This is a small swept wing for the left flank of a toy car, with its tip turned up, between two wheels that nearly touch it. Children will lift the car by it.

Take the datum on the floor, midway between the four wheels: x to the left, y to the rear.

- Body side: at x 42.5. It has a slot from y −14.1 to 11.1 and z 47.2 to 55.3. Inside, a screw boss faces down at x 35, y −1.5, z 55.3, for a 2.6 × 8 screw from below.
- Wheels: axles at y ±47, z 30. Tyres have a 30 mm radius over x 49 to 75, the hubs' faces 28 mm at x 46.5 and 77.5.
- Reach: past the wheels, but not beyond x 90.

The tip must carry the whole car, 6.4 N, and the car may fall on it from 850 mm. 50,000 a year.

Lifting by the tip at x 79.6 puts 6.4 × 37 = 237 N mm into the root. A thin flat wing would flex there, and a solid one would sink in the mould. So this is an ABS moulding with a 1.8 mm skin and ribs 1 thick beneath, 8 apart, running along the span.

The tab that enters the slot is 25 mm wide and 8 deep with four such ribs. Its stress is about 3.9 MPa, which ABS bears easily. The ribs grow shallower outward until they match the wing's 4.6 mm edge at x 70.

Sink marks on top set these thicknesses. Ribs of 1.6 mm would bring the tab's stress down to 2.6 MPa, but they would be 89% as thick as the skin, where about 60% is the usual limit. At 1 mm, and 1.1 where they meet the skin, they keep to it. Their spacing lets four of them fill the tab: 3 × 8 + 1 = 25 mm. The wall across the tab, which closes the body's slot, is 1 mm too, where 2.4 would sink. The wall along the rear edge is as thick as the skin, 1.8 mm; at 3.3 it would also leave a mark.

The rear wheel decides the heel. At full depth it would pass the tyre by only 0.35 mm, so behind y 22 the underside is skin alone, with about 2 mm of air. The leading edge sweeps back from y −29.5 to 0.5 and clears the front tyre.

One screw goes up through the tab's skin, out of sight. The fall onto the tip is still to be tested.

The model, in build123d:

```python
"""Left winglet."""

import math
from build123d import *

DRAFT = 1
CLEAR = 3.1
SEAM_Z = 34  # height at which the body is widest
BODY_HALF = 42.8
WINGLET_Z, WINGLET_T, WINGLET_SKIN = 55.3, 4.6, 1.8
WINGLET_TIP_X, WINGLET_ROOT, WINGLET_TIP = 79.6, (-29.5, 12), (0.5, 27)  # leading and trailing edge
WINGLET_FIN = [(2, WINGLET_Z), (11.5, 61.8), (31.5, 60.5)]
WINGLET_HEEL_Y = 24.8
WINGLET_GROOVE = (46.8, -6.5, 26, 2.4, 0.4)  # along the root: x, y, length, width, depth
WINGLET_TAB, WINGLET_SCREW = (-14, 11), (35, -1.5)
WINGLET_PITCH, WINGLET_RIB = 8, 1  # underneath; thicker ribs would sink the top, and three pitches and a rib fill the tab
WINGLET_ROOT_T, WINGLET_KEEL_X, WINGLET_CLEAR_Y = 8, 70, 22  # the tab's ribs run out toward the tip


def tan(degrees):
    return math.tan(math.radians(degrees))


DOWN = (0, 0, -1)


def level(z):
    return Plane.XY.offset(z)


def across(y):
    """The upright plane at y, drawn in x and z; its normal points forward."""
    return Plane.XZ.offset(-y)


def along(x):
    """The upright plane at x, drawn in y and z."""
    return Plane.YZ.offset(x)


def rect(x0, x1, y0, y1):
    return [(x0, y0), (x1, y0), (x1, y1), (x0, y1)]


def centred(w, h, x=0, y=0):
    return rect(x - w / 2, x + w / 2, y - h / 2, y + h / 2)


def prism(plane, outline, height, draft=0, corner=0):
    """An outline extruded from a plane, to either side, narrowing by its draft."""
    with BuildPart() as solid:
        with BuildSketch() as sketch:
            Polygon(*outline, align=None)
            if corner:
                fillet(sketch.vertices(), corner)
        extrude(amount=abs(height), taper=draft)
        if height < 0:
            mirror(about=Plane.XY, mode=Mode.REPLACE)
    return solid.part.moved(plane.location)


def stub(at, way, d, length, draft=0):
    """A round post or hole, d across at its start, narrowing by its draft or widening if that is negative."""
    seat = Plane(at, z_dir=way)
    return Solid.make_cone(d / 2, d / 2 - length * tan(draft), length, seat) if draft else Solid.make_cylinder(d / 2, length, seat)


def inward(outline, by):
    """A convex outline, drawn anticlockwise, with every side moved in."""
    corners = [Vector(*p) for p in outline]
    normals = [Vector(0, 0, 1).cross(b - a).normalized() for a, b in zip(corners, corners[1:] + corners[:1])]
    return [tuple(p + (m + n) * (by / (1 + m.dot(n))))[:2] for p, m, n in zip(corners, normals[-1:] + normals, normals)]


def flank(z):
    """Half the body's width at a height."""
    return BODY_HALF - abs(z - SEAM_Z) * tan(DRAFT)


def winglet_hollow():
    """Pockets between ribs that run along the span; the heel is skin alone, and clears the rear wheel."""
    root, low = flank(WINGLET_Z - WINGLET_T) + 0.1, WINGLET_Z - WINGLET_ROOT_T - 0.5
    depth, wide, (x, y) = WINGLET_Z - WINGLET_SKIN - low, WINGLET_PITCH - WINGLET_RIB, WINGLET_SCREW
    outline = [(root, WINGLET_ROOT[0]), (WINGLET_TIP_X, WINGLET_TIP[0]), (WINGLET_TIP_X, WINGLET_TIP[1]), (root, WINGLET_ROOT[1])]
    by_tab = rect(root - 0.6 + WINGLET_RIB, root + 5, y - 1.5 * WINGLET_PITCH, y + 1.5 * WINGLET_PITCH)  # leaves a wall across the tab, as thick as a rib
    plan = prism(level(low), inward(outline, WINGLET_SKIN), depth, DRAFT) + prism(level(low), by_tab, depth, DRAFT / 2)
    pockets = [prism(level(low), centred(2 * WINGLET_TIP_X, wide, root, y + k * WINGLET_PITCH), depth + 1, DRAFT / 2) & plan for k in range(-3, 4)]
    heel = prism(level(low), rect(root, WINGLET_TIP_X - WINGLET_SKIN, WINGLET_CLEAR_Y, 45), depth, DRAFT)
    in_tab = [prism(level(low), rect(x - wide / 2, root - 0.6, y + k * WINGLET_PITCH - wide / 2, y + k * WINGLET_PITCH + wide / 2), depth, DRAFT / 2) for k in (-1, 0, 1)]
    return [*pockets, heel, *in_tab]


def winglet_heel():
    """The slanted back of the upturned tip."""
    y, z = WINGLET_FIN[-1]
    return Plane((0, y, z), z_dir=(0, WINGLET_Z - WINGLET_T - z, y - WINGLET_HEEL_Y))


root, low = flank(WINGLET_Z - WINGLET_T) + 0.1, WINGLET_Z - WINGLET_T
plan = [(root, WINGLET_ROOT[0]), (WINGLET_TIP_X, WINGLET_TIP[0]), (WINGLET_TIP_X, WINGLET_TIP[1]), (root, WINGLET_ROOT[1])]
fin = [(WINGLET_FIN[0][0], low + 1), (40, low + 1), (40, WINGLET_FIN[-1][1]), *WINGLET_FIN[::-1]]
with BuildPart() as winglet:
    add(prism(level(low), plan, WINGLET_T, DRAFT))
    chamfer(winglet.faces().sort_by(Axis.Z)[-1].edges().sort_by(Axis.Y)[0], 0.8)
    add(prism(along(WINGLET_TIP_X - 4), fin, 5) & prism(level(low), rect(WINGLET_TIP_X - 2.6, WINGLET_TIP_X, -10, 50), 15, DRAFT))
    split(bisect_by=winglet_heel())
    add(prism(level(low), rect(WINGLET_SCREW[0] - 5, root + 1, *WINGLET_TAB), WINGLET_T, DRAFT))
    keel = [(0, WINGLET_Z), (0, WINGLET_Z - WINGLET_ROOT_T), (root + 3, WINGLET_Z - WINGLET_ROOT_T), (WINGLET_KEEL_X, low), (WINGLET_KEEL_X, WINGLET_Z)]
    lead = WINGLET_TAB[0] + 2 * WINGLET_PITCH
    under = [(WINGLET_SCREW[0] - 5, WINGLET_TAB[0]), (WINGLET_KEEL_X - 10, WINGLET_TAB[0]), (WINGLET_TIP_X - 1, lead), (WINGLET_TIP_X - 1, WINGLET_TIP[1] - 0.6),
             (root + 1, WINGLET_ROOT[1] + 0.2), (root + 1, WINGLET_TAB[1]), (WINGLET_SCREW[0] - 5, WINGLET_TAB[1])]
    add(prism(level(low), under, -WINGLET_T, DRAFT) & prism(across(WINGLET_TIP[1]), keel, 60))
    add(winglet_hollow(), mode=Mode.SUBTRACT)
    x, y, length, width, depth = WINGLET_GROOVE
    add(prism(level(WINGLET_Z), centred(width, length, x, y), -depth, 20, 0.8), mode=Mode.SUBTRACT)
    add(stub((*WINGLET_SCREW, WINGLET_Z), DOWN, CLEAR, WINGLET_SKIN), mode=Mode.SUBTRACT)

result = winglet.part
```
